- Thermal insulation for the underside of an incubator chamber's steel floor, around the opening to a belt drive. One per machine, 400 machines a year.
- Measured in mm: x from the centre plane, y forward from the cabinet's rear face, z up from the bench.
- The floor's underside is at z = 130.1. Its edges are folded down to z = 115, with inner faces at x = ±271.2, y = 201.9 and y = 711.2, and an inside bend radius of 1.9.
- An opening in the floor, 300 × 380 mm with 15 mm corner radii, centred on x = 0, y = 460, must stay free for the drive.
- Chamber air is between 5 and 60 °C, the room 20 to 25 °C. Water must not condense under the floor and drip on the cables and steel base below.
- It carries no load but its own weight.

In cold running the floor can be 20 °C below the room, and damp air below it would leave water dripping on base and cables. A closed-cell EPDM foam keeps that air off the steel and doesn't soak up water itself.

The pad is 10 mm thick. At about 0.04 W/m K that adds 0.01/0.04 = 0.25 m² K/W. With about 0.13 m² K/W for the still air below, the pad's underside is at most 20 × 0.13/0.38 = 6.8 °C below the room, and stays dry up to about 65% humidity. It stays 5 mm above the lower edges of the floor's folds, so they protect it when the cabinet is lowered over the base.

It measures 538.6 × 505.5 mm, which leaves 1.9 mm to each fold. The pad therefore ends where the bend radius begins and lies flat for gluing. The opening matches the floor's exactly, so no steel is left bare around it and no foam hangs into the drive's space.

At its outer edge the pad alone wouldn't keep the floor dry: the folds and the 1.9 mm of floor beside them would stay bare and cold, so water could condense there and drip. The steel also carries the cold down into the walls behind the folds. Strips of the same 10 mm foam are therefore glued on all round, upright and tight under the pad's edge, over the folds and down the walls to the base. The steel behind them is no colder than the floor, so they stay dry up to the same 65% humidity.

The side strips are 45 mm high and end on top of the base's sides, at z = 75. From there down, those sides stand between wall and cables. The front and rear strips are 101 mm high and reach the base's floor, at z = 18.8. Below z = 75 they are 534 mm wide, to pass between the base's sides, and their lower corners are rounded to 6 mm to clear its bends. Holes of 25 and 21 mm fit round the cable grommets in the rear and front walls. The strips are drawn flat, but below the folds the walls lie 1.9 mm further out: there the soft foam is pressed back onto them, and neutral silicone fills the joints at the corners.

Two cable mounts on the wall at positive x, at z = 100, are in the side strip's way. The wiring's designer is asked to move them 40 mm down, onto the inside of the base's side at z = 60. They are 19 mm high, so their tops are then at z = 69.5, 5.5 mm below the strip.

A steel-rule die cuts the pad's outline and opening in one stroke, and a second one cuts the strips with their holes. Such dies are cheap enough for 400 a year.

The model, in FreeCAD:

```python
"""Chamber insulation. x and y are as in the brief; z = 0 is the pad's underside, 120.1 above the bench."""

import FreeCAD as App
import Part
from FreeCAD import Vector

PANEL_T = 1.9
BEND = 2 * PANEL_T
HALF_W = 275
FRONT = 715
INSIDE = HALF_W - PANEL_T
WALL_Y = 200
HATCH = (300, 380)
HATCH_Y = 460
FOAM_T = 10
PAD_Z = 120.1  # this and the next two are heights above the bench
BASE_RIM = 75
BASE_TOP = 18.76
BASE_HALF = 267  # fits between the base's sides
GROMMET_Z = 60
GROMMETS = [(236, WALL_Y, 25), (120, FRONT - 20, 21)]  # x, start of the cut, diameter

foam = Part.makeBox(
    2 * (INSIDE - BEND),
    FRONT - PANEL_T - WALL_Y - 2 * BEND,
    FOAM_T,
    Vector(-(INSIDE - BEND), WALL_Y + BEND, 0),
)

hatch = Part.makeBox(
    HATCH[0], HATCH[1], FOAM_T, Vector(-HATCH[0] / 2, HATCH_Y - HATCH[1] / 2, 0)
)
corners = [e for e in hatch.Edges if abs(e.CenterOfMass.z - FOAM_T / 2) < 1e-6]
hatch = hatch.makeFillet(15, corners)

def block(half, inset, low, high):
    """A box between the front and rear folds, from low to high above the bench."""
    start, end = WALL_Y + PANEL_T + inset, FRONT - BEND - inset
    return Part.makeBox(
        2 * half, end - start, high - low, Vector(-half, start, low - PAD_Z)
    )


# Strips all round, over the folds and down to the base's sides
fold = INSIDE - PANEL_T
upper = block(fold, 0, BASE_RIM, PAD_Z)
upper = upper.cut(block(fold - FOAM_T, FOAM_T, BASE_RIM, PAD_Z))

# Front and rear strips go on down to the base's floor, rounded to clear its bends
lower = block(BASE_HALF, 0, BASE_TOP, BASE_RIM)
bends = [
    e
    for e in lower.Edges
    if e.CenterOfMass.z < BASE_TOP - PAD_Z + 1 and abs(e.CenterOfMass.x) > 1
]
lower = lower.makeFillet(6, bends).cut(block(HALF_W, FOAM_T, 0, BASE_RIM))

strips = upper.fuse(lower)
for x, y, d in GROMMETS:
    place = Vector(x, y, GROMMET_Z - PAD_Z)
    strips = strips.cut(Part.makeCylinder(d / 2, 20, place, Vector(0, 1, 0)))

result = foam.cut(hatch).fuse(strips).removeSplitter()
Part.show(result)
```
